The front half of a tilting camera head on a small drone holds the camera and shows two windows, the upper one only for looks; from the tilt axis, x runs left, y rearward and z up. The camera looks toward -y at z -5.4, with a 6 mm barrel 2.6 mm long, a 4 mm snout and an 8.5 mm square body that must sit level, and is glued in; a 0.5 mm steel rim with both windows lies on the face. The back half meets this one at y 0, with 1.7 mm holes in 3.1 mm recesses at x ±6.4, z 4.4 for thread-forming screws 1.4 x 5, which reach y -3.1, and carries the left trunnion, whose 5.8 mm collar reaches across the seam from x 10.5 to 11.9; the head turns between cheeks 24.2 mm apart, and on the right it runs in a 5.2 mm bore, through which the 1 mm camera lead leaves and beyond which a spring sits out to x -15.5; 100,000 a year.

What matters is that the camera points straight and sits level, so one moulding in ABS forms all its seats, drawn along the line of sight.

A 6.1 mm bore takes the barrel, and four ribs take the square body with about 0.1 mm of play in all. Each is 1.5 mm tall, and on either side they stand from 2.5 to 4 mm above and below the lens axis. So they span 8 mm, and the camera can roll by only 0.1/8, or 0.7° either way. A single rib on each side, 3 mm tall and level with the axis, would let it roll by 0.1/3, or 1.9°, and the horizon would slant. It would also stand just 0.12 mm from the ring round the bore, over 2 mm of depth, and a blade of mould steel so thin would not last; the four ribs leave 0.8 mm of steel beside the ring. The shell is 23.4 mm wide, 0.4 mm clear of each cheek, with walls of about 1.1 mm.

Two panes stand 0.3 mm proud of the face and fit the windows of the steel rim, so it needs no other location when glued on. The upper pane has a shallow dummy lens.

Half of the right trunnion is moulded on, 5 mm thick with a 2.6 mm bore. Because it is split at the seam, the camera's lead is laid in before the head closes. Two 3 mm spigots reach 0.7 mm into the back half and take its screws.

CAD program (CadQuery, mm):

```python
"""Camera shell front."""

import math
import cadquery as cq

WALL = 1.2
FINE = 0.6
PLAY, SNUG, LEAD_IN = 0.2, 0.1, 0.3  # between mouldings that move on each other; round spigots; chamfer of bores and pins
SMALL_L = 5
SMALL_PILOT = 1.1
HEAD = ((7.5, -12.1, 3), (11.3, -8.4, 3), (11.7, 12.1, 3.5))
HEAD_CHEST = 8.6
HEAD_FACE = 10.8
FACE = ((4.7, -10.7, 0.8), (7.3, -8.1, 0.8), (8.7, 10.7, 3))
BEZEL_W = 0.8
PANE_H = 0.3
LENS_Z, DUMMY_Z, HEAD_SCREW = -5.4, 5, (6.4, 4.4)
TRUNNION_D = 4.2
CABLE_TRUNNION_D = 5
CABLE_TRUNNION_X = 15.8
CABLE_BORE = 2.6
SPIGOT_D, SPIGOT_H, CAMERA_W = 3, 0.7, 8.5  # round the screws that close the head; the camera module's body
CHEEK_IN = 12.1
BAR_WALL = 1.1


def both(half):
    """The whole outline from its left half."""
    return [*half, *[(-p[0], *p[1:]) for p in reversed(half)]]


def pair(*spots):
    """Each place on the left and on the right."""
    return [(side * x, y) for x, y in spots for side in (1, -1)]


def inset(points, by):
    """The outline with each side moved inward; by is one distance, or one for each side."""
    corners, count = [cq.Vector(*p[:2]) for p in points], len(points)
    by = by if isinstance(by, (list, tuple)) else [by] * count
    inward = [cq.Vector(0, 0, 1).cross(b - a).normalized() for a, b in zip(corners, corners[1:] + corners[:1])]
    moved = []
    for k, (x, y, radius) in enumerate(points):
        a, b = inward[k - 1], inward[k]
        bend = a.cross(b).z
        dx = (by[k - 1] * b.y - by[k] * a.y) / bend
        dy = (by[k] * a.x - by[k - 1] * b.x) / bend
        moved.append((x + dx, y + dy, max(radius - by[k], 0.4)))
    return moved


def sketch(points):
    """A closed outline, its corners rounded."""
    outline = cq.Sketch().polygon([p[:2] for p in [*points, points[0]]])
    for x, y, radius in points:
        outline = outline.vertices(cq.selectors.NearestToPointSelector((x, y, 0))).fillet(radius).reset()
    return outline


def turned(profile, x, z):
    """Turns a profile of radii and heights toward the nose about the forward axis through x, z."""
    return (
        cq.Workplane("XY", origin=(x, 0, z))
        .polyline([(r, -height) for r, height in profile])
        .close()
        .revolve(360, (0, 0, 0), (0, 1, 0))
    )


def slope(angle):
    return math.tan(math.radians(angle))


def head_front_solid(depth):
    seam = sketch(inset(both(HEAD), depth))
    chest = sketch(inset(both(HEAD), depth + 0.3))
    face = sketch(inset(both(FACE), depth / 2 - 0.2))
    return (
        cq.Workplane("XZ")
        .placeSketch(
            seam,
            chest.moved(cq.Location((0, 0, HEAD_CHEST - depth / 2))),
            face.moved(cq.Location((0, 0, HEAD_FACE - depth))),
        )
        .loft(ruled=True)
    )


def make_camera_front():
    inner, pane = HEAD_FACE - BAR_WALL, HEAD_FACE + PANE_H
    front = head_front_solid(0).cut(head_front_solid(BAR_WALL))
    for window in BEZEL_WINDOWS:
        front = front.union(
            cq.Workplane("XZ", origin=(0, -HEAD_FACE, 0))
            .placeSketch(sketch(inset(window, SNUG / 2)))
            .extrude(PANE_H, taper=15)
        )

    # seat of the camera's barrel
    front = front.union(cq.Workplane("XZ", origin=(0, 2 - inner, LENS_Z)).circle(8.3 / 2).extrude(2.1))
    barrel, opening = 6.1 / 2, 4.3 / 2
    front = front.cut(turned([
        (0, inner - 2),
        (barrel + LEAD_IN, inner - 2),
        (barrel, inner - 2 + LEAD_IN),
        (barrel, inner),
        (opening, inner),
        (opening, pane - PANE_H),
        (opening + PANE_H, pane),
        (0, pane),
    ], 0, LENS_Z))

    # four ribs, clear of the ring, take the camera's square body and limit its roll
    near, far, tip = CAMERA_W / 2 + SNUG / 2, CAMERA_W / 2 + WALL, inner - 4.6
    rib = [(near - 0.03, -inner - 0.1), (near + 0.02, -tip - LEAD_IN), (near + LEAD_IN, -tip), (far, -tip), (far + 0.1, -inner - 0.1)]
    lean = (inner + 0.1 - tip) * slope(FINE)
    for side, z in pair((1, LENS_Z - 4), (1, LENS_Z + 2.5)):
        flanks = (
            cq.Workplane("YZ")
            .polyline([(-inner - 0.1, z), (-inner - 0.1, z + 1.5), (-tip, z + 1.5 - lean), (-tip, z + lean)])
            .close()
            .extrude(CAMERA_W, both=True)
        )
        front = front.union(
            cq.Workplane("XY", origin=(0, 0, z - 0.5))
            .polyline([(side * x, y) for x, y in rib])
            .close()
            .extrude(2.5)
            .intersect(flanks)
        )

    # the upper window's dummy lens
    front = front.union(cq.Workplane("XZ", origin=(0, 0.2 - inner, DUMMY_Z)).circle(8.6 / 2).extrude(0.3))
    front = front.cut(turned([
        (0, pane - 0.2),
        (2 - 0.4 * slope(60), pane - 0.2),
        (2, pane - 0.6),
        (7.4 / 2 - 0.6, pane - 0.6),
        (7.4 / 2, pane),
        (0, pane),
    ], 0, DUMMY_Z))

    root, edge = inner + 0.2, LEAD_IN - SPIGOT_H
    for x, z in pair(HEAD_SCREW):
        front = front.union(turned([
            (0, root),
            (0, SMALL_L - SPIGOT_H),
            (SMALL_PILOT / 2, SMALL_L - SPIGOT_H),
            (SMALL_PILOT / 2, -SPIGOT_H),
            (SPIGOT_D / 2 - LEAD_IN, -SPIGOT_H),
            (SPIGOT_D / 2, edge),
            (SPIGOT_D / 2 + (root - edge) * slope(FINE), root),
        ], x, z))

    front = front.cut(cq.Workplane("YZ", origin=(9, 0, 0)).circle((TRUNNION_D + 1.7) / 2).extrude(4))
    front = front.union(cable_trunnion())
    return front.cut(cq.Workplane("YZ", origin=(-CABLE_TRUNNION_X, 0, 0)).circle(CABLE_BORE / 2).extrude(CABLE_TRUNNION_X - 9))


def cable_trunnion():
    """The front half of the right trunnion, up to the head's seam."""
    collar = (
        cq.Workplane("YZ", origin=(PLAY - CHEEK_IN, 0, 0))
        .circle((CABLE_TRUNNION_D + 1.4) / 2)
        .extrude(CHEEK_IN - PLAY - 10.8)
    )
    pin = (
        cq.Workplane("YZ", origin=(-CABLE_TRUNNION_X, 0, 0))
        .circle(CABLE_TRUNNION_D / 2)
        .extrude(CABLE_TRUNNION_X - 11)
        .faces("<X")
        .chamfer(LEAD_IN)
    )
    behind_seam = cq.Workplane("XY").box(40, 10, 10, centered=(True, False, True))
    return collar.union(pin).cut(behind_seam)


BEZEL_BAR_X = FACE[1][0] + (FACE[2][0] - FACE[1][0]) * -FACE[1][1] / (FACE[2][1] - FACE[1][1])
BEZEL_WINDOWS = [inset(both(half), bar) for half, bar in (([*FACE[:2], (BEZEL_BAR_X, 0, 0.5)], [BEZEL_W] * 2 + [BEZEL_W / 2] + [BEZEL_W] * 3),
                                                          ([(BEZEL_BAR_X, 0, 0.5), FACE[2]], [BEZEL_W] * 3 + [BEZEL_W / 2]))]

result = make_camera_front()
```
